The upper shell closes a disc-shaped cleaning robot under a removable top cover. Datum: robot's centre on the floor, x forward, y left, z up, in mm.

- Chassis: eight posts, tops at z 75.6, for 2.9 screws at (−135, ±90), (−18, ±152), (88, ±126), (133, ±76). Its rear rim, radius 172.5, ends at z 24.5.
- Top cover: lies at z 80.8, held by four pairs of 6 × 2 magnets at (−128, ±30) and (96, ±84). Its own four sit in 9 mm collars that reach down to z 78.8.
- Bumper: round the front half, inner radius about 172 from (2, 0), 169 at its lip and screw posts, moves back 4. Sensors behind it need free sight below z 62; the wall sensor, on the right at x 39 to 63, needs it up to z 70.
- Lidar at (74, 0): 60 mm hub from below, three screws on radius 35. Its guard may pass on 46 N sideways.
- Dust bin lifts out through x −41.5 to 31, y ±69.5.
- Three 15.4 mm keys at x 137, pitch 17.5. Their board, top at z 72.1, is held by 2.2 screws at (137, ±31).
- Power switch, 14 × 8, at (18, −80). The tops of its ears are at z 73.8, with 2.2 screws 22 apart along x.
- Rear window: 136 wide, z 44 to 74.
- Outside radius at most 180.
- 300,000 a year.

The part is a large thin cap with many openings, so it is an ABS moulding with 2.2 mm walls. Nearly everything faces up or down. Only the rear window needs a slide.

Behind x −7 the skirt has a radius of 175.5 mm and comes down to z 24, so it laps the outside of the chassis rim by 0.5 mm. In front the radius drops to 163 mm, which leaves the bumper its 4 mm of travel. The front skirt ends at z 62 to free the sensors' sight, and is notched up to z 74 for the wall sensor.

The eight screws sit in sunk cups with their seats at z 77.8. Their heads, 2.4 mm high, end at z 80.2, below the top cover. The magnets are sunk in pockets as well.

The lidar's hub passes a 61 mm hole, and its screws go through the deck beside it, so the deck takes the guard's 46 N. Ribs 3 mm deep stiffen the deck at the front and the rear.

The model, in CadQuery:

```python
"""Upper shell."""

import math
import cadquery as cq


def polar(r, angle, about=(0, 0)):
    return about[0] + r * math.cos(math.radians(angle)), about[1] + r * math.sin(math.radians(angle))


def both(*points):
    """Each point and its twin on the robot's other side."""
    return [(x, side * y) for x, y in points for side in (1, -1)]


DRAFT, WALL = 0.6, 2.2
GLUE = 0.1  # play in a bonded seat
CLEAR = 3.4  # for 2.9 mm thread-forming screws
SMALL_PILOT = 1.75
SMALL_CLEAR = 2.6
BODY_R, NOSE_R, SPLIT_X = 175.5, 163, -7  # rear rim, front edge of the cover, the step between them
SKIRT_Z = 24
DECK_Z = 80.8
TOP_Z = 83
UNDER_DECK = DECK_Z - WALL
BUMPER_END = 0
REAR_WINDOW = (-68, 68, 44, 74)
LIDAR = (74, 0)
TURRET_D = 79
TURRET_HOLE = 89
TURRET_ANGLES = (60, 180, 300)
TURRET_POSTS = [polar(35, a, LIDAR) for a in TURRET_ANGLES]
KEY_X, KEY_PITCH, KEY_D, BEZEL = 137, 17.5, 15.4, (20, 54)
KEYS = [(KEY_X, k * KEY_PITCH) for k in (-1, 0, 1)]
KEY_SCREWS, KEY_BOARD_Z = both((KEY_X, 31)), 70.5
SHELL_POSTS, SHELL_POST_Z = both((-135, 90), (-18, 152), (88, 126), (133, 76)), 75.6
COVER_MAGNETS, MAGNET_Z = both((-128, 30), (96, 84)), DECK_Z - 2
POWER_SWITCH, SWITCH_PITCH, SWITCH_Z = (18, -80), 22, 73.8
SWITCH_SCREWS = [(POWER_SWITCH[0] + s * SWITCH_PITCH / 2, POWER_SWITCH[1]) for s in (1, -1)]
BOARD_T = 1.6
WELL = (-41.5, 31, -69.5, 69.5)


def rect(x0, x1, y0, y1, z0, z1, draft=DRAFT):
    """A block drawn at z0 and extruded to z1, narrowing by the draft."""
    return (
        cq.Workplane("XY", origin=((x0 + x1) / 2, (y0 + y1) / 2, z0))
        .rect(x1 - x0, y1 - y0)
        .extrude(z1 - z0, taper=draft)
    )


def discs(d, points, z0, z1, draft=DRAFT):
    """Discs drawn at z0 and extruded to z1, narrowing by the draft."""
    return cq.Workplane("XY", origin=(0, 0, z0)).pushPoints(points).circle(d / 2).extrude(z1 - z0, taper=draft)


def ring(outer, inner, at, z0, z1, draft):
    return discs(outer, [at], z0, z1, draft).cut(discs(inner, [at], z0, z1, -draft))


def holes(points, d, z0, z1):
    return discs(d, points, z0, z1, 0)


def pilots(points, d, mouth, floor):
    """Deep holes on tapered pins."""
    return discs(d + taper(8), points, mouth, floor)


def taper(height, draft=DRAFT):
    return abs(height) * math.tan(math.radians(draft))


def plan(top, inset=0):
    """The robot's outline without its bumper, raised from the skirt's edge."""
    step = SPLIT_X - inset
    wing = (
        cq.Workplane("XY", origin=(0, 0, SKIRT_Z))
        .polyline([
            (step + 4, NOSE_R - 4),
            (step - 2, BODY_R + 4),
            (-200, 200),
            (-200, -200),
            (step - 2, -BODY_R - 4),
            (step + 4, -NOSE_R + 4),
        ])
        .close()
        .extrude(top - SKIRT_Z, taper=DRAFT)
    )
    rear = discs(2 * (BODY_R - inset), [(0, 0)], SKIRT_Z, top).intersect(wing)
    return rear.union(discs(2 * (NOSE_R - inset), [(0, 0)], SKIRT_Z, top))


shell = plan(DECK_Z).cut(plan(UNDER_DECK, WALL))
shell = shell.cut(rect(SPLIT_X + 3.5, 200, -200, 200, SKIRT_Z, 62, 3))  # the front skirt ends above the sensors

# floor of the gap behind the bumper
gap_floor = ring(2 * NOSE_R + 8, 2 * NOSE_R - 3, (0, 0), 62, 62 + WALL, 2)
shell = shell.union(gap_floor.intersect(rect(BUMPER_END + 2, 200, -200, 200, 62, 62 + WALL, 2)))
shell = shell.cut(rect(36, 78, -170, -130, 61, 74, 3))  # sight of the wall sensor

y0, y1, z0, z1 = REAR_WINDOW
window = (
    cq.Workplane("YZ", origin=(-180, (y0 + y1) / 2, (z0 + z1) / 2))
    .rect(y1 - y0 + 2 * 0.05, z1 - z0 + 2 * 0.05)
    .extrude(30)
    .edges("|X")
    .fillet(3 + 0.05)
)
shell = shell.cut(window)

# turret ring and key bezel
shell = shell.union(ring(TURRET_HOLE - 4, TURRET_D + 2, LIDAR, DECK_Z, TOP_Z - 1, 3))
bezel = (
    cq.Workplane("XY", origin=(KEY_X, 0, DECK_Z))
    .slot2D(BEZEL[1], BEZEL[0], 90)
    .extrude(TOP_Z - DECK_Z, taper=2)
)
shell = shell.union(bezel).cut(discs(KEY_D + 0.5, KEYS, UNDER_DECK, TOP_Z))

# openings in the deck
well = (
    rect(WELL[0] - 0.2, WELL[1] + 0.2, WELL[2] - 0.2, WELL[3] + 0.2, UNDER_DECK, DECK_Z, 0)
    .edges("|Z")
    .fillet(5 + 0.2)
)
switch = cq.Workplane("XY", origin=(*POWER_SWITCH, UNDER_DECK)).rect(14.4, 8.4).extrude(WALL)
shell = shell.cut(holes([LIDAR], 61, UNDER_DECK, DECK_Z)).cut(well).cut(switch)

shell = (
    shell
    .union(discs(5.2, SWITCH_SCREWS, UNDER_DECK, SWITCH_Z))
    .cut(pilots(SWITCH_SCREWS, SMALL_PILOT, SWITCH_Z, DECK_Z - 0.8))
    .cut(holes(TURRET_POSTS, SMALL_CLEAR, UNDER_DECK, DECK_Z))
)

# sunk seats for screw heads
seat = SHELL_POST_Z + WALL
shell = (
    shell
    .union(discs(6.6 + 2 * WALL, SHELL_POSTS, DECK_Z - 0.5, SHELL_POST_Z))
    .cut(discs(6.6, SHELL_POSTS, DECK_Z, seat))
    .cut(holes(SHELL_POSTS, CLEAR, seat, SHELL_POST_Z))
)

# magnet seats
shell = (
    shell
    .union(discs(12.6, COVER_MAGNETS, UNDER_DECK, MAGNET_Z - 1.6))
    .union(discs(9, COVER_MAGNETS, UNDER_DECK, MAGNET_Z - 3.4))
    .cut(holes(COVER_MAGNETS, 9.5, DECK_Z, MAGNET_Z))
    .cut(holes(COVER_MAGNETS, 6 + GLUE, MAGNET_Z, MAGNET_Z - 2))
)

# screw bosses for the key board
tip = KEY_BOARD_Z + BOARD_T
shell = (
    shell
    .union(discs(5 + 2 * taper(UNDER_DECK - tip), KEY_SCREWS, UNDER_DECK, tip))
    .cut(pilots(KEY_SCREWS, SMALL_PILOT, tip, UNDER_DECK))
)

# ribs under the deck
for x0, x1, y0, y1 in (
    (-150, -46, -16.6, -15.4),
    (-150, -46, 15.4, 16.6),
    (-121, -119.8, -60, 60),
    (115, 116.2, -110, 110),
):
    shell = shell.union(rect(x0, x1, y0, y1, UNDER_DECK, UNDER_DECK - 3))

result = shell
```
